In a robot joint, a slotted torque-sensing disc is screwed against a gear's cup and a bearing's inner ring, and grease from the gear must not come through its windows to the strain gauges. About the joint's axis, the cup has a flat land from Ø59.5 to Ø68 and the bearing ring one from Ø108 to Ø115, both lying 0.8 mm below the disc's back face, and the windows lie between Ø68 and Ø109. The three pieces turn together, the part must not stiffen the disc, and 400 are needed a year.

Nothing slides here, so a flat ring that the metal clamps is enough. I cut it from 1 mm NBR sheet, which stands the grease and is far too soft to carry torque past the sensor.

The lands leave 0.8 mm, so both edges are squeezed by a fifth when the screws are tight. The ring is Ø62 inside and Ø113 outside. That leaves 1.25 mm to the cup's step and 1 mm to the bearing's. The clamped edges are 3 and 2 mm wide, and the free part between them spans the windows.

The ring needs that room: rubber keeps its volume, so the squeeze widens the clamped edges by a quarter, and half of that, some 0.4 and 0.3 mm, goes toward the steps. A ring that filled the lands to within 0.1 mm of the steps would spread 0.5 and 0.4 mm toward them, and be pinched under the disc.

It is laid on the disc's back before the cup, and centred by eye round the Ø59.5 friction shim that lies there. It may be 0.7 mm off centre: the shim's own play takes 0.3 mm of that, and leaves 0.4 mm for the eye.

A laser cuts it from the sheet, so these few hundred need no die.

The model, in build123d:

```python
"""Grease seal 40. It closes the torque disc's windows toward the gear; the cup clamps its inner edge, the bearing its outer one."""

from collections import namedtuple
from dataclasses import dataclass
from build123d import *

HARD_WASHER = {3: (3.2, 8, 1.5), 5: (5.3, 12, 2), 6: (6.4, 14, 2), 12: (13, 24, 8)}
WEB = 13  # wall between gear and motor: shaft seal, lip and front bearing
BALL_WIDTH = 7
RACE_LIP = 2
RING_WIDTH = 5.5
RING_GAP = 0.5
BRAKE_PLATE = 1.5
FLATS_PLAY = 0.16  # of the rotor shaft's flats, in wave generator and brake disc
GREASE_SEAL = 1
SEAL_ROOM = (2.5, 2)  # on the diameter, to the steps in cup and bearing: the squeezed edges spread into it


@dataclass(frozen=True)
class Motor:
    """The fast end of a joint. Its z = 0 is the seat of the circular spline."""

    name: str
    bearing: str
    journal: float
    race: float  # outside of the ball bearings
    seat: float  # for wave generator and brake disc
    flats: float
    hub: float  # length of the wave generator's
    circlip: tuple  # DIN 471: groove, outside, thick
    snap_ring: tuple  # behind the rear bearing, likewise
    bore: float
    gland: tuple  # the lip seal between shaft and cable tube: outside, wide
    tail_bearing: str
    tail_race: float
    tube: float
    tube_wall: float
    spigot: float  # of the torque disc, in the cup
    eye: float  # in the sensor board
    stack: float
    winding: float  # end turns on each side of the stack
    shield: float
    screw: float
    brake: float
    brake_length: float
    brake_pcd: float
    brake_screw: float
    encoder: float
    board: float
    pillar_pcd: float
    pillar: float

    nose = property(lambda m: m.hub + 4)
    rotor_seat = property(lambda m: m.journal + 3)
    shaft_flats = property(lambda m: m.flats - FLATS_PLAY)
    ring_seat = property(lambda m: m.flats - 0.5)
    lip = property(lambda m: m.race - 2 * RACE_LIP)
    shim = property(lambda m: m.shield - BALL_WIDTH - BRAKE_PLATE)
    lead_radius = property(lambda m: m.brake / 2 + 2.5)
    stack_front = property(lambda m: -WEB - 1 - m.winding)
    end = property(lambda m: m.stack_front - m.stack - m.winding - 2)
    back = property(lambda m: m.end - m.shield)
    brake_back = property(lambda m: m.back - m.brake_length)
    tail = property(lambda m: m.brake_back - RING_GAP - RING_WIDTH)
    tube_tail = property(lambda m: m.tail - RING_GAP - RING_WIDTH)
    board_level = property(lambda m: m.back - m.pillar)


LARGE = Motor("large", "6807", journal=35, race=47, seat=34, flats=32, hub=17, circlip=(32.3, 40, 1.5), snap_ring=(34, 38.6, 1.5), bore=24,
              gland=(26, 4), tail_bearing="6704", tail_race=27, tube=20, tube_wall=1.2, spigot=30, eye=22,
              stack=28, winding=6, shield=10, screw=4, brake=72, brake_length=20, brake_pcd=63, brake_screw=4,
              encoder=46, board=100, pillar_pcd=91, pillar=35)
SMALL = Motor("small", "6804", journal=20, race=32, seat=19, flats=17.5, hub=10, circlip=(18, 23, 1.2), snap_ring=(19.2, 22.7, 1.2), bore=12.5,
              gland=(14, 3), tail_bearing="6700", tail_race=15, tube=10, tube_wall=0.9, spigot=15, eye=13,
              stack=22, winding=4, shield=9.5, screw=3, brake=44, brake_length=12, brake_pcd=38, brake_screw=2.5,
              encoder=26, board=68, pillar_pcd=60, pillar=27)
Stator = namedtuple("Stator", "motor bore barrel newton_metres watts amps grams rotor_grams brake holding")
STATORS = {115: Stator(LARGE, 76, 133, 5.4, 1300, 27, 1250, 560, "large", 6), 85: Stator(LARGE, 54, 103, 3.1, 650, 13.5, 690, 210, "elbow", 4),
           54: Stator(SMALL, 33, 67, 0.9, 240, 5, 220, 65, "small", 1)}


@dataclass(frozen=True)
class Gear:
    """The slow end of a joint. Its z = 0 is the output face of the torque disc."""

    size: int
    ratio: int
    stator: int
    outside: float  # crossed roller bearing
    race: float
    bore: float
    width: float
    mount_pcd: float
    output_pcd: float
    screw: float
    screws: int  # in the bearing's outer ring
    bolts: int  # to the next link
    disc: float
    thick: float
    spoke: float
    slit: float
    hub: float
    hub_pcd: float
    hub_screw: float
    cup: float
    length: float
    spline: float
    spline_pcd: float
    spline_width: float
    spline_screws: int
    pilot: float
    flange: float
    rated: float
    peak: float

    motor = property(lambda g: STATORS[g.stator].motor)
    recess = property(lambda g: g.output_pcd - 2 * g.screw)
    passage = property(lambda g: g.recess - 3)  # bore of the flange that is bolted on
    land = property(lambda g: g.output_pcd + HARD_WASHER[g.screw][1] + 2)  # its raised seat for the washers
    lug_pcd = property(lambda g: g.recess - 7)
    register = property(lambda g: g.disc - 2)  # the recess in the bearing's inner ring that centres the disc
    seal = property(lambda g: (g.hub_pcd + g.hub_screw + 1.5, g.output_pcd - g.screw - 1))  # the steps in cup and inner ring for the grease seal
    pin_depth = property(lambda g: g.thick - 3)  # of the dowel and the diamond pin, in the disc
    face = property(lambda g: -g.thick - g.width)
    ledge = property(lambda g: g.face - g.flange)
    web = property(lambda g: -g.thick - g.length)
    ring = property(lambda g: 2 * g.screw + 4)  # thickness of the ledge in the casting


GEARS = {
    40: Gear(40, 160, 115, outside=170, race=140, bore=108, width=24, mount_pcd=158, output_pcd=122, screw=6, screws=12, bolts=12,
             disc=135, thick=18, spoke=26, slit=7, hub=68, hub_pcd=50, hub_screw=8, cup=103, length=48,
             spline=135, spline_pcd=120, spline_width=17, spline_screws=12, pilot=146, flange=8, rated=586, peak=841),
    32: Gear(32, 120, 85, outside=142, race=116, bore=88, width=20, mount_pcd=132, output_pcd=100, screw=5, screws=12, bolts=8,
             disc=112, thick=15, spoke=21, slit=5.5, hub=56, hub_pcd=42, hub_screw=6, cup=82, length=40,
             spline=110, spline_pcd=100, spline_width=14, spline_screws=12, pilot=122, flange=7, rated=279, peak=459),
    # This bearing takes nine tenths of J3's torque as tilt: 413 N m at its peak, 432 N m under its brake.
    25: Gear(25, 100, 54, outside=122, race=100, bore=68, width=21, mount_pcd=114, output_pcd=77, screw=4, screws=16, bolts=12,
             disc=86, thick=13, spoke=15, slit=4, hub=42, hub_pcd=30, hub_screw=5, cup=64, length=36,
             spline=85, spline_pcd=75, spline_width=10, spline_screws=16, pilot=94, flange=14, rated=67, peak=120),
    20: Gear(20, 100, 54, outside=90, race=72, bore=54, width=14, mount_pcd=84, output_pcd=62, screw=3, screws=8, bolts=8,
             disc=70, thick=12, spoke=12, slit=4, hub=35, hub_pcd=24, hub_screw=4, cup=51, length=26,
             spline=70, spline_pcd=62, spline_width=7.5, spline_screws=12, pilot=78, flange=5, rated=64, peak=107),
    17: Gear(17, 100, 54, outside=80, race=62, bore=47, width=14, mount_pcd=74, output_pcd=54, screw=3, screws=8, bolts=8,
             disc=61, thick=12, spoke=11, slit=4, hub=33, hub_pcd=23, hub_screw=4, cup=44, length=26,
             spline=60, spline_pcd=54, spline_width=6.5, spline_screws=12, pilot=68, flange=5, rated=51, peak=70),
}
LOW = (Align.CENTER, Align.CENTER, Align.MIN)


def make_washer(bore, outside, thick):
    with BuildPart() as washer:
        Cylinder(outside / 2, thick, align=LOW)
        Hole(bore / 2)
    return washer.part


size = 40

inner, outer = GEARS[size].seal

result = make_washer(inner + SEAL_ROOM[0], outer - SEAL_ROOM[1], GREASE_SEAL)
```
